One of two leaves that push the handles of a nail nipper apart. Origin: the screw centre on the handle's inner face, +Y toward the hinge, +Z off the face, mm.

The face is flat forward of y = −3 and 8.1 wide at the screw; behind that it curves up toward +Z at radius 48. The screw is M2.5 with a 4.5 head. With the tool open, the opposing leaf meets this one at y = 36.5, z = 10.3, the two standing at 100° to each other. It is 5 wide there and ends in a tab 1.7 wide, 2 long and 0.5 thick, which must stay engaged and free to rock.

Closing the handles presses the arm 12.5° toward the face. Shut, the two leaves should give at least 3 N on the handles, 70 behind the hinge, and they must still press together when open. Steam at 134 °C, oil. 50,000 a year.

A notch 2.2 mm wide takes the tab with 0.25 mm each side, so it rocks but cannot slip out sideways. The prongs beside it are 1.4 mm wide, 3.5 mm long and rounded at their ends.

The leaf is 0.5 mm 420 strip, hardened and tempered to 48 HRC. I estimate 830 MPa with the handles shut, against a yield near 1,300, and 3.1 N at the hand. That is barely enough, and thin strip will fall short. At 0.45 mm the force would drop by 27%.

The root is 7.6 mm wide, just inside the flat of the handle, and its end follows the curve behind the screw, which helps to keep the leaf from swivelling. From there it tapers to 5 mm. A gentle 20.5° bend of 35 mm radius starts 4 mm ahead of the screw, clear of its head. The free leaf is bent 3° further for preload.

A progressive die pierces, notches, bends and parts it.

The part in OpenSCAD (millimetres):

```openscad
// Forked spring.

$fn = 96;

OPENING = 21; // degrees between the levers at rest
ROOT = [-0.3, 15];
SPLAY = 19;
STRAIGHT = 51.5;
BOW_R = 48;
SCREW_AT = 48.5; // along the handle
LEAF_T = 0.5;
LEAF_HOLE = 2.7; // ISO 273 fine clearance for M2.5
ROOT_L = 10;
ROOT_W = 7.6;
ARM_W = 5;
LEAF_SIDE = [[1.1, -ROOT_L, 1.5], [ROOT_W / 2, -5, 11], [ROOT_W / 2, 4, 40], [ARM_W / 2, 20, 40]]; // x, y, radius
LEAF_FLAT = 4;
LEAF_R = 35;
LEAF_BEND = 20.5;
NOTCH_W = 2.2;
PRONG_L = 3.5;
TIP_R = 0.7;

ARC_STEPS = 24; // segments per arc of the profiles
EPS = 0.1;

// Where the bend of a leaf's upper face ends, in the side view.
leaf_knee = bend_point(LEAF_R, LEAF_BEND);

// Length of the arm to where the leaves cross, midway between the open handles.
function leaf_reach() =
    let (
        half = OPENING / 2,
        tilt = half + SPLAY,
        root_x = ROOT[0] * cos(half) - ROOT[1] * sin(half),
        knee_x = root_x - (SCREW_AT - leaf_knee[0]) * sin(tilt) + leaf_knee[1] * cos(tilt)
    )
    -knee_x / sin(tilt + LEAF_BEND);

// A point of the root's bow in the side view.
function bow_point(radius, angle) =
    [SCREW_AT - STRAIGHT - radius * sin(angle), BOW_R - radius * cos(angle)];

// A point of the leaf's bend in the side view.
function bend_point(radius, angle) =
    [LEAF_FLAT + radius * sin(angle), LEAF_T + LEAF_R - radius * cos(angle)];

function unit(v) = v / norm(v);

// Points of the arc that rounds a corner.
function corner_arc(before, corner, after, radius) =
    let (
        back = unit(before - corner),
        ahead = unit(after - corner),
        half = acos(back * ahead) / 2,
        inward = unit(back + ahead),
        center = corner + inward * radius / sin(half),
        middle = atan2(-inward[1], -inward[0]),
        side = sign(ahead[0] * back[1] - ahead[1] * back[0]),
        sweep = side * (90 - half)
    )
    [for (i = [0:ARC_STEPS])
        let (a = middle + sweep * (2 * i / ARC_STEPS - 1))
        center + radius * [cos(a), sin(a)]];

reach = leaf_reach();

// Side view of the bent strip, up to the tips of the prongs.
module strip() {
    bow = ROOT_L / BOW_R * 180 / PI; // follows the handle's bow
    arm = (reach + PRONG_L + EPS) * [cos(LEAF_BEND), sin(LEAF_BEND)];
    steps = [0:ARC_STEPS];

    rotate([90, 0, 90])
        linear_extrude(2 * ROOT_W, center = true)
            polygon(concat(
                [for (i = steps) bow_point(BOW_R, bow * (1 - i / ARC_STEPS))],
                [for (i = steps) bend_point(LEAF_R + LEAF_T, LEAF_BEND * i / ARC_STEPS)],
                [bend_point(LEAF_R + LEAF_T, LEAF_BEND) + arm, leaf_knee + arm],
                [for (i = steps) bend_point(LEAF_R, LEAF_BEND * (1 - i / ARC_STEPS))],
                [for (i = steps) bow_point(BOW_R - LEAF_T, bow * i / ARC_STEPS)]
            ));
}

// Top view of the leaf.
module outline() {
    corners = concat(
        [[0, -ROOT_L]],
        [for (c = LEAF_SIDE) [c[0], c[1]]],
        [[ARM_W / 2, SCREW_AT]]
    );
    edge = concat(
        [for (i = [1:len(LEAF_SIDE)])
            each corner_arc(corners[i - 1], corners[i], corners[i + 1], LEAF_SIDE[i - 1][2])],
        [[ARM_W / 2, SCREW_AT]]
    );
    polygon(concat(
        edge,
        [for (i = [len(edge) - 1:-1:0]) [-edge[i][0], edge[i][1]]]
    ));
}

// The notch between the prongs and the waste around their round tips, with y along the arm.
module fork_cut() {
    tip_y = reach + PRONG_L - TIP_R;

    translate([-NOTCH_W / 2, reach])
        square([NOTCH_W, PRONG_L + 2 * EPS]);
    difference() {
        translate([-ARM_W / 2 - EPS, tip_y])
            square([ARM_W + 2 * EPS, TIP_R + 2 * EPS]);
        for (side = [-1, 1])
            translate([side * (NOTCH_W / 2 + TIP_R), tip_y])
                circle(TIP_R);
    }
}

difference() {
    intersection() {
        strip();
        linear_extrude(2 * LEAF_R, center = true)
            outline();
    }

    // screw hole
    translate([0, 0, -EPS])
        cylinder(d = LEAF_HOLE, h = LEAF_T + 2 * EPS);

    translate([0, leaf_knee[0], leaf_knee[1]])
        rotate([LEAF_BEND, 0, 0])
            linear_extrude(4 * LEAF_T, center = true)
                fork_cut();
}
```
